This plate closes a small satellite's camera end and carries its equipment at 20 g. Datum: centre of the outer skin; (x, z), depth inward, mm.
- Rails 83 apart, occupying corners beyond ±41.5; M2.5 side screws at z ±45.75, depth 1.5. Frame seats at depth 8, x ±35–41.5, z ±35–49.
- Camera, 14 N: 26 bore at (5, 32), M2.5 on 32×24.
- Battery, 26 N: M2 at (−34, 13), (13, 13), (±21, −40).
- Solar-paddle hinges: M2.5 pairs, 7 apart along x, at (±34.5, ±35).
- Socket at (31, −8): flange depth 4.6, shell 6.4×28, M2 posts 32.1 apart.
- Leads at (±40.5, 23); safety pin (−40, −23), its M2 at (−34.5, −32), depth 8.
- Decks on z ±49: M2.5 at x ±37.5, depth 5; tabs at x −18 top, 0 bottom, 3 outside.
- Guards: M2.5 at x ±38, z ±50, 3 outside; (±30, ±45), 5.5 outside.
- Two yearly.

Everything at this end hangs on one plate, so it is milled from 6061-T6 with its seats and lugs in one piece. The skin is only 1.5 mm thick; metal is left where threads need it.

Four corner blocks reach back 8 mm to the frame seats. They also give the hinge screws 8 mm of thread, of which the screws fill 4.5 mm, and take the side and deck screws. The plate is 82.6 mm wide over its corners, which leaves 0.2 mm to each rail for machining error. That gap must be shimmed before the side screws are tightened, or they would pull the rails inward.

The socket sits under a 10 x 36 mm recess, 3 mm deep with a 1.6 mm floor, which puts its flange at 4.6 mm. Lugs 5.5 mm high take the guards and deck tabs. The camera opening is 28 mm, 1 mm clear of the camera's bore all round. The inside is milled first, then the face, then the edge threads. Two inside corners, 3.1 mm high, lie where the socket's seat meets the corner block below it, at (27, −29.5) and (37.5, −29.5). No cutter can leave them sharp, so both have a 1.5 mm radius, which a 3 mm cutter leaves.

CAD program (FreeCAD, mm):

```python
"""Front plate.

Drawn from the satellite's centre, z up: the outer skin lies at y = -49.5, and depth inward runs toward +y.
"""

import math
import FreeCAD as App
import Part
from FreeCAD import Vector

RIGHT, LEFT, REAR, FRONT, UP, DOWN = (1, 0, 0), (-1, 0, 0), (0, 1, 0), (0, -1, 0), (0, 0, 1), (0, 0, -1)
BOTH = (1, -1)
CORNERS = [(a, b) for a in BOTH for b in BOTH]
M2, M2_5 = 2, 2.5
PITCH = {M2: 0.4, M2_5: 0.45}
CLEAR = {M2: 2.2, M2_5: 2.7}
CUBE = 100
RAIL = 8.5
HALF = CUBE / 2
RAIL_IN, RAIL_MID = HALF - RAIL, HALF - RAIL / 2
END = 49.5
PLATE = 1.5
PANEL = 1
INSIDE, DECK = END - PLATE, HALF - PANEL
FRONT_WIDTH, WING, NOTCH_R, PLATE_PLAY = 88, 40, 1.5, 0.2
BETWEEN_RAILS = RAIL_IN - PLATE_PLAY
LUG, LUG_WIDTH, SMALL_LUG, TAB_LUG = 5.5, 6.5, 5.5, 8
LUG_X, LUG_Y, LUG_FACE = 38, 52.5, END + LUG
FACE_LUG_AT = (30, 45)
TOP_TAB_X = -18
PANEL_SCREW_AT = (37.5, 44.5)
POST_IN = 35
POST_Y = 41.5
PLATE_SCREW_Y = -48
CORNER_BLOCK_AT = (27, 29.5)
LENS_AT, LENS_OPENING, CAMERA_SCREWS = (5, 32), 28, (32, 24)
ACCESS_AT, ACCESS_OPENING, ACCESS_R = (31, -8), (10, 36), 2.5
SLOT_X, SLOT_Z, SLOT = 40.5, 23, (3.5, 12)
BATTERY_SCREWS = [(-34, 13), (13, 13), (-21, -40), (21, -40)]
HINGE_Z = 35
CLAMP_PITCH = 7
BODY_CLAMP_X = 34.5
PIN_SWITCH_SCREW_AT = (-34.5, -32)
SOCKET_SHELL = (6.4, 28, 5)
SOCKET_HOLES = 32.1
SHELL_R = 1.6
SHELL_PLAY = 0.2
ACCESS_DEPTH = 3
ACCESS_FLOOR = 1.6
ACCESS_WALL = (1.5, 2)
ACCESS_SEAT = END - ACCESS_DEPTH - ACCESS_FLOOR


class Holes:
    """Like holes in one face. kind: drill, flat (flat floor), ream or tap; depth: of the full size or the thread."""

    def __init__(self, kind, d, depth, out, mouths, through=True, chamfer=0.2):
        self.kind, self.d, self.depth = kind, d, depth
        self.out, self.mouths = out, mouths
        self.through, self.chamfer = through, chamfer

    def over(self):
        """A place on each mouth."""
        turn = App.Rotation(Vector(0, 0, 1), Vector(*self.out))
        return [App.Placement(Vector(*mouth), turn) for mouth in self.mouths]


def cut_holes(shape, table):
    for row in table.values():
        r = row.d / 2
        half = [(0, 0), (r + row.chamfer, 0), *[(r, -row.chamfer)] * bool(row.chamfer), (r, -row.depth)]
        if row.kind == "tap" and not row.through:  # drilled three pitches deeper than the thread
            r -= PITCH[row.d] / 2
            half += [(r, -row.depth), (r, -row.depth - 3 * PITCH[row.d])]
        point = 0 if row.through or row.kind in ("flat", "ream") else r / math.tan(math.radians(70))
        body = turned([*half, (0, half[-1][1] - point)])
        tools = []
        for place in row.over():
            tool = body.copy()
            tool.Placement = place
            tools.append(tool)
        shape = shape.cut(tools)
    return shape


def turned(half):
    """A body turned about z from (radius, z) corners."""
    points = [Vector(r, 0, z) for r, z in half]
    face = Part.Face(Part.makePolygon(points + points[:1]))
    return face.revolve(Vector(0, 0, 0), Vector(0, 0, 1), 360)


def box_between(xs, ys, zs):
    sides = (xs, ys, zs)
    return Part.makeBox(*[abs(b - a) for a, b in sides], Vector(*[min(side) for side in sides]))


def fillet_along_y(shape, r, places):
    """Rounds the edges that run along y through the (x, z) places."""
    edges = [
        e for e in shape.Edges
        if any(abs(e.CenterOfMass.x - x) < 0.01 and abs(e.CenterOfMass.z - z) < 0.01 for x, z in places)
    ]
    return shape.makeFillet(r, edges)


def rounded_box(size, centre, r, ys):
    (x, z), (width, height) = centre, size
    box = box_between((x - width / 2, x + width / 2), ys, (z - height / 2, z + height / 2))
    return fillet_along_y(box, r, grid(size, centre))


def upright_slot(x, z):
    r, y = SLOT[0] / 2, -END
    top, bottom = z + SLOT[1] / 2 - r, z - SLOT[1] / 2 + r
    a, b = Vector(x + r, y, bottom), Vector(x + r, y, top)
    c, d = Vector(x - r, y, top), Vector(x - r, y, bottom)
    wire = Part.Wire([
        Part.LineSegment(a, b).toShape(),
        Part.Arc(b, Vector(x, y, top + r), c).toShape(),
        Part.LineSegment(c, d).toShape(),
        Part.Arc(d, Vector(x, y, bottom - r), a).toShape(),
    ])
    return Part.Face(wire).extrude(Vector(0, PLATE, 0))


def grid(size, centre=(0, 0)):
    return [(centre[0] + a * size[0] / 2, centre[1] + b * size[1] / 2) for a, b in CORNERS]


def four(at):
    return [(a * at[0], b * at[1]) for a, b in CORNERS]


def at_y(y, places):
    return [(x, y, z) for x, z in places]


def at_z(z, places):
    return [(x, y, z) for x, y in places]


def on_rails(x, y):
    return [(x, y, s * RAIL_MID) for s in BOTH]


def deck_holes(name, places, depth, through, z=DECK):
    """M2.5 threads in the top and the bottom face; places gives (x, y) for each."""
    return {f"{face} {name}": Holes("tap", M2_5, depth, out, at_z(out[2] * z, xy), through) for face, out, xy in zip(("top", "bottom"), (UP, DOWN), places)}


def end_plate(width, play):
    """Notched at the corners for the rails."""
    x, ys = RAIL_IN - play, (-END, -INSIDE)
    tall = box_between((-x, x), ys, (-DECK, DECK))
    wide = box_between((-width / 2, width / 2), ys, (-WING, WING))
    return fillet_along_y(tall.fuse(wide).removeSplitter(), NOTCH_R, four((x, WING)))


def end_plate_lugs(top_tab_x, play):
    """Four lugs beside the rails take the top and bottom guards; two take the panels' tabs."""
    ys = (-LUG_FACE, -END)
    lugs = [box_between((a * POST_IN, a * (RAIL_IN - play)), ys, (b * (HALF - LUG_WIDTH), b * HALF)) for a, b in CORNERS]
    for x, s in ((top_tab_x, 1), (0, -1)):
        lugs.append(box_between((x - LUG_WIDTH / 2, x + LUG_WIDTH / 2), ys, (s * (DECK - TAB_LUG), s * DECK)))
    return lugs


def lug_holes(y, top_tab_x):
    return {
        **deck_holes("guard threads", [[(s * LUG_X, y) for s in BOTH]] * 2, LUG_WIDTH, True, HALF),
        **deck_holes("tab thread", [[(top_tab_x, y)], [(0, y)]], TAB_LUG, True),
    }


def clamp_screws(x):
    return [(x + a * CLAMP_PITCH / 2, b * HINGE_Z) for a, b in CORNERS]


JACKPOSTS = [(ACCESS_AT[0], ACCESS_AT[1] + s * SOCKET_HOLES / 2) for s in BOTH]
FRONT_HOLES = {
    "camera screws": Holes("drill", CLEAR[M2_5], PLATE, FRONT, at_y(-END, grid(CAMERA_SCREWS, LENS_AT)), chamfer=0),
    "battery screws": Holes("drill", CLEAR[M2], PLATE, FRONT, at_y(-END, BATTERY_SCREWS), chamfer=0),
    "clamp threads": Holes("tap", M2_5, END - POST_Y, FRONT, at_y(-END, clamp_screws(BODY_CLAMP_X) + clamp_screws(-BODY_CLAMP_X))),
    "front guard threads": Holes("tap", M2_5, 5, FRONT, at_y(-LUG_FACE, four(FACE_LUG_AT)), False),
    "jackposts": Holes("drill", CLEAR[M2], ACCESS_FLOOR, REAR, at_y(-ACCESS_SEAT, JACKPOSTS), chamfer=0),
    "pin switch thread": Holes("tap", M2, 4.5, REAR, at_y(-POST_Y, [PIN_SWITCH_SCREW_AT]), False),
    "right rail threads": Holes("tap", M2_5, 4.3, RIGHT, on_rails(BETWEEN_RAILS, PLATE_SCREW_Y), False),
    "left rail threads": Holes("tap", M2_5, 4.3, LEFT, on_rails(-BETWEEN_RAILS, PLATE_SCREW_Y), False),
    **deck_holes("panel threads", [[(s * PANEL_SCREW_AT[0], -PANEL_SCREW_AT[1]) for s in BOTH]] * 2, 5.5, False),
    **lug_holes(-LUG_Y, TOP_TAB_X),
}

plate = end_plate(FRONT_WIDTH, PLATE_PLAY)
lens = Part.makeCylinder(LENS_OPENING / 2, PLATE, Vector(LENS_AT[0], -END, LENS_AT[1]), Vector(0, 1, 0))
# two paddle leads, and the flight pin
slots = [upright_slot(x, z) for x, z in ((SLOT_X, SLOT_Z), (-SLOT_X, SLOT_Z), (-SLOT_X, -SLOT_Z))]
plate = plate.cut([lens, *slots])

lugs = end_plate_lugs(TOP_TAB_X, PLATE_PLAY)
for x, z in four(FACE_LUG_AT):
    lugs.append(box_between((x - SMALL_LUG / 2, x + SMALL_LUG / 2), (-LUG_FACE, -END), (z - SMALL_LUG / 2, z + SMALL_LUG / 2)))

# corner blocks
blocks = [
    box_between((a * CORNER_BLOCK_AT[0], a * BETWEEN_RAILS), (-INSIDE, -POST_Y), (b * CORNER_BLOCK_AT[1], b * DECK))
    for a, b in CORNERS
]

# the access socket's seat, blended into the corner block below it for a 3 mm cutter
half, top = ACCESS_OPENING[0] / 2 + ACCESS_WALL[0], ACCESS_AT[1] + ACCESS_OPENING[1] / 2 + ACCESS_WALL[1]
seat_ys = (-INSIDE, -ACCESS_SEAT)
seat = box_between((ACCESS_AT[0] - half, ACCESS_AT[0] + half), seat_ys, (-CORNER_BLOCK_AT[1], top))
seat = seat.fuse(box_between((CORNER_BLOCK_AT[0], BETWEEN_RAILS), seat_ys, (-DECK, -CORNER_BLOCK_AT[1]))).removeSplitter()
seat = fillet_along_y(seat, NOTCH_R, [(x, -CORNER_BLOCK_AT[1]) for x in (CORNER_BLOCK_AT[0], ACCESS_AT[0] + half)])

plate = plate.fuse([*lugs, *blocks, seat]).removeSplitter()

plate = plate.cut(rounded_box(ACCESS_OPENING, ACCESS_AT, ACCESS_R, (-END, -END + ACCESS_DEPTH)))
# passes the socket's shell
shell = [size + 2 * SHELL_PLAY for size in SOCKET_SHELL[:2]]
plate = plate.cut(rounded_box(shell, ACCESS_AT, SHELL_R + SHELL_PLAY, (-ACCESS_SEAT - ACCESS_FLOOR, -ACCESS_SEAT)))
plate = cut_holes(plate, FRONT_HOLES)

result = plate.removeSplitter()
Part.show(result)
```
